Design the plate for the signal connectors on a pump controller, 400 a year, for indoor use.

It lies flush in a recess of 152.4 × 65.4 mm with 6 mm corners, milled to your thickness. The ledge behind, 8.5 mm wide at the sides and 3.5 mm above and below, can be tapped. A 0.25 mm film covers the front.

Places from the middle, right and up, in mm:
- Network socket (−52, −9): 14.8 × 19.4. Its latches grip 1.6 mm, film included, and reach 10.3 up and down.
- D-sub 37 (−25.5, 22): 58.5 × 11.4; M3 screws 63.5 apart.
- D-sub 9 (7.5, −13.5): 20 × 11.4; M3 screws 25 apart.
- Service socket (−25, −14): 12.2 round.
- Buttons (37, −16), (54, −16): 10.2 round.
- Lamps at 19.5, 29.5, 39.5 and 49.5, all 24 up: 5.1 round.

Unplugging the D-sub 37 takes 130 N.

Two connectors disagree about thickness. The D-subs want enough metal to hold M3 threads, while the network socket's latches grip only 1.6 mm.

The plate is laser-cut from 3 mm 5052-H32, which gives six turns of thread. Behind the network socket a pocket of 20 × 26 mm is milled 1.65 mm deep. It leaves 1.35 mm of metal, or 1.6 mm with the film, and its height clears the latches by 2.7 mm at each end.

The outline is 152 × 65 mm, 0.2 mm clear all round. Four countersunk M3 screws go into the wide side ledges, 5.5 mm from the edges and 25 mm above and below the middle, flush under the film.

Pulling the D-sub 37 bends the plate between these screws with about 4 Nm. Beside its opening and the service socket 41 mm of height remains, so the stress is about 64 MPa, a third of yield.

CAD program (CadQuery, mm):

```python
"""Signal panel."""

import cadquery as cq

CLEAR = {3: 3.4, 4: 4.5, 6: 6.6, 10: 10.5}  # clearance holes
SIGNAL_PANEL = (75, 152)  # middle and width
PANEL_Z = 41.5
PANEL_H = 65
PANEL_T = 3
PANEL_CORNER = 6
FILM_T = 0.25
NETWORK_AT, NETWORK_CUT, LATCH_WALL, LATCH_RECESS = (23, 32.5), (14.8, 19.4), 1.6, (20, 26, 4)  # RJ45 keystone
DSUB9_AT, DSUB37_AT, DSUB9, DSUB37 = (82.5, 28), (49.5, 63.5), 25, 63.5  # IEC 60807-3 screw pitches
SERVICE_AT, SOCKET_D = (50, 27.5), 12
BUTTON_AT = [(112, 25.5), (129, 25.5)]
BUTTON_D = 10
LAMPS = [(94.5 + 10 * k, 65.5) for k in range(4)]
DSUBS = [(DSUB9_AT, DSUB9), (DSUB37_AT, DSUB37)]
JACK_SCREWS = [(u + side * pitch / 2, z) for (u, z), pitch in DSUBS for side in (-1, 1)]
PANEL_SCREWS = [(SIGNAL_PANEL[0] + side * (SIGNAL_PANEL[1] / 2 - 5.5), PANEL_Z + up) for side in (-1, 1) for up in (-25, 25)]
PANEL_SLOTS = [(NETWORK_AT, NETWORK_CUT)] + [(at, (pitch - 5, 11.4)) for at, pitch in DSUBS]
PANEL_HOLES = [([SERVICE_AT], SOCKET_D + 0.2), (BUTTON_AT, BUTTON_D + 0.2), (LAMPS, 5.1), (JACK_SCREWS, 3)]


def panel_places(places):
    return [(u - SIGNAL_PANEL[0], z - PANEL_Z) for u, z in places]


plate = (
    cq.Workplane("XY")
    .rect(SIGNAL_PANEL[1], PANEL_H)
    .extrude(PANEL_T)
    .edges("|Z")
    .fillet(PANEL_CORNER)
)

for at, size in PANEL_SLOTS:
    plate = plate.pushPoints(panel_places([at])).rect(*size).cutThruAll()

for places, d in PANEL_HOLES:
    plate = plate.pushPoints(panel_places(places)).circle(d / 2).cutThruAll()

plate = (
    plate.faces(">Z")
    .workplane(origin=(0, 0, PANEL_T))
    .pushPoints(panel_places(PANEL_SCREWS))
    .cskHole(CLEAR[3], 2 * 1.12 * 3, 90)
)

latch_recess = (
    cq.Workplane("XY")
    .pushPoints(panel_places([NETWORK_AT]))
    .rect(LATCH_RECESS[0], LATCH_RECESS[1])
    .extrude(PANEL_T + FILM_T - LATCH_WALL)
    .edges("|Z")
    .fillet(LATCH_RECESS[2])
)

result = plate.cut(latch_recess)
```
